Design the housing on top of a robot arm's scoop that holds a vibration motor and a small control module. One a year.

Datum: centre of the base; z up, in mm.

- Base: fixed on an aluminium plate that reaches from x = -61 to 49 and y = ±50.
- Motor: 32 diameter, 46 long, inside, its axis along x at z = 54. Its 12 mm pilot faces -x, with M3 threads 11 to each side. An eccentric weight turns outside: 175 N at 100 Hz.
- Weight's cover, on the -x side: four M3 screws on a 48 × 48 square about the motor's axis.
- Module, 40 × 48, on the -y side, centred at z = 68: M3 screws 18 above and below its centre, leads through its middle.
- A 4 mm cable enters from +y at z = 30, through a bush for a 10 mm hole.
- The top stays open for fitting the motor. Its lid has a plug with M3 threads at x = ±22, 6 below the rim, facing +y.
- Dusty surroundings.

Flat faces at right angles are what the motor, module, cable and lid want, and a slice of 80 × 80 × 3 mm box section gives them with no welded corners. 6061 welds to the base plate. For one piece, sawing, drilling and tapping are all it takes.

Inside it is 74 mm wide, so the 46 mm motor goes in from above with 28 mm for its shaft. The motor's axis stands square to its wall, so the shaking force lies in the plane of that wall and hardly bends it. At the base, 175 N × 54 mm on a section modulus of 22,900 mm³ gives 0.4 MPa.

The height is 100 mm: the module's upper screw at z = 86 still finds wall, with the lid's 3.4 mm holes at z = 94. The motor gets a 12.1 mm pilot hole and two 3.4 mm screw holes. Cover and module screw into M3 threads in the wall, six turns each. The openings for the leads and the cable bush are 10 mm.

The part in build123d (millimetres):

```python
"""Tool head."""

from build123d import *

CLEAR = {3: 3.4, 4: 4.5, 5: 5.5, 6: 6.6, 8: 9.0, 10: 11.0, 12: 12.2, 16: 17.0}  # clearance holes
BUSH_D = 10
SCOOP_WALL = 3
SCOOP_TOP = 178
SCOOP_CAP = 4
HEAD_W = 80
HEAD_H = 100
SHAKER_Z = 236
SHAKER_SCREWS = 48
HUB_BOX_Z = 250
HEAD_PORT = 30
DOWN = (Align.CENTER, Align.CENTER, Align.MAX)


def corners(w, h):
    return [(x * w / 2, y * h / 2) for x in (1, -1) for y in (1, -1)]


def facing(way, at):
    """A face that looks along +-x or +-y; its points are (across, z) as seen from outside."""
    return Plane(Vector(way) * at, Vector(0, 0, 1).cross(Vector(way)), way)


def raised(points, z):
    return [(x, y + z) for x, y in points]


def drill(face, points, d, depth, point=False, lead=0.0):
    with Locations(face), Locations(*points):
        Cylinder(d / 2, depth, align=DOWN, mode=Mode.SUBTRACT)
        if point:
            with Locations((0, 0, -depth)):
                Cone(0, d / 2, 0.3 * d, align=DOWN, mode=Mode.SUBTRACT)
        if lead:
            Cone(d / 2, d / 2 + lead, lead, align=DOWN, mode=Mode.SUBTRACT)


def box_section(w, h, wall):
    """A square-cornered aluminium box extrusion."""
    with BuildSketch() as sketch:
        Rectangle(w, h)
        Rectangle(w - 2 * wall, h - 2 * wall, mode=Mode.SUBTRACT)
    return sketch.sketch


HEAD_Z = SCOOP_TOP + SCOOP_CAP

left, front, z = facing((-1, 0, 0), HEAD_W / 2), facing((0, -1, 0), HEAD_W / 2), SHAKER_Z - HEAD_Z
with BuildPart() as part:
    extrude(box_section(HEAD_W, HEAD_W, SCOOP_WALL), amount=HEAD_H)
    for face, points, d in ((left, [(0, z)], 12.1), (left, [(11, z), (-11, z)], CLEAR[3]), (left, raised(corners(SHAKER_SCREWS, SHAKER_SCREWS), z), 3),
                            (front, raised([(0, 18), (0, -18)], HUB_BOX_Z - HEAD_Z), 3), (front, [(0, HUB_BOX_Z - HEAD_Z)], 10), (facing((0, 1, 0), HEAD_W / 2), [(0, HEAD_PORT)], BUSH_D)):
        drill(face, points, d, SCOOP_WALL)
    drill(facing((0, 1, 0), HEAD_W / 2), [(22, HEAD_H - 6), (-22, HEAD_H - 6)], CLEAR[3], SCOOP_WALL)

result = part.part
```
